Four M3 cap screws, with 5.5 mm heads on an 18 mm circle, hold a carbon propeller on its motor. Their heads would dig into the laminate. Design the piece that goes between heads and hub.

The propeller's hub is flat on top and 27 mm across. A 4 mm pilot shaft stands 1.5 mm proud of it at the centre. The assembly turns at up to 6,292 rpm and lifts 106 N. Propellers are changed in the field, in dust and dew, so the piece will be handled often. Yearly need: 800.

One disc under all four heads spreads their clamping better than four loose washers, and there is less to drop in a field. At 26 mm across it covers nearly all of the 27 mm hub. Its contact area is about 480 mm², against 59 mm² for the bare heads, so the pressure on the carbon falls to an eighth.

I turn it from 6061-T6, which keeps it true to its bore at speed, and drill the four 3.4 mm holes in a jig. The thickness of 2.5 mm also covers the pilot, which ends 1 mm below the top face. The bore is 4.1 mm for that pilot.

The upper edge has a 0.8 mm chamfer for the fingers. The flat inside it still reaches 12.2 mm from the centre, past the heads at 11.75 mm. Tumbling takes off burrs, and anodising protects the face against the carbon.

The model, in CadQuery:

```python
"""Propeller washer."""

import math
import cadquery as cq

M3_CLEAR = 3.4
PROP_PCD = 18
PILOT_CLEAR = 4.1
WASHER_D, WASHER_T, WASHER_EDGE = 26, 2.5, 0.8


def ring_of(diameter, count=4, start=45):
    return [(diameter / 2 * math.cos(a), diameter / 2 * math.sin(a)) for a in (math.radians(start + 360 * k / count) for k in range(count))]


disc = (
    cq.Workplane("XY")
    .circle(WASHER_D / 2)
    .extrude(WASHER_T)
    .faces(">Z")
    .edges()
    .chamfer(WASHER_EDGE)
)
bore = cq.Workplane("XY").circle(PILOT_CLEAR / 2).extrude(WASHER_T)
holes = cq.Workplane("XY").pushPoints(ring_of(PROP_PCD)).circle(M3_CLEAR / 2).extrude(WASHER_T)

result = disc.cut(bore).cut(holes)
```
